The cover of our server power supply needs its type label: ratings, approvals and warnings that must stay readable for the unit's life. The print takes 65 x 45 mm.

It goes on flat galvanised steel. The free field is 83 mm long and 54 mm wide, and a line scored in the cover marks one long side of it. The operator lays the label parallel to that line by eye. The cover slides in under a steel roof with as little as 0.5 mm of room, so the label may be 0.3 mm thick at most and must not catch or peel. The cover gets as warm as 70 °C. Plan for 100,000 a year.

Polyester film keeps its size and its print at 70 °C, where paper would scuff and tear on the way into the bay. At 0.1 mm thick it leaves at least 0.4 mm under the roof.

The label is 69 x 50 mm. That frames the print with 2 mm at the ends and 2.5 mm along the sides, and leaves room in the field for laying it by hand. Its corners have a 1 mm radius, because a sharp corner is the first to lift when something rubs past. A plain outline like this is die-cut from the printed roll.

The model, in CadQuery:

```python
"""Rating label, drawn where it lies on the cover.

x runs from the power supply's handle end, y from its long side farther from the scored line, z from the cover's outer face.
The scored line lies at y = 70.
"""

import cadquery as cq

LABEL_T = 0.1
RATING_LABEL = (177, 246, 18.5, 68.5)

x0, x1, y0, y1 = RATING_LABEL

result = (
    cq.Workplane("XY")
    .center((x0 + x1) / 2, (y0 + y1) / 2)
    .rect(x1 - x0, y1 - y0)
    .extrude(LABEL_T)
    .edges("|Z")
    .fillet(1)
)
```
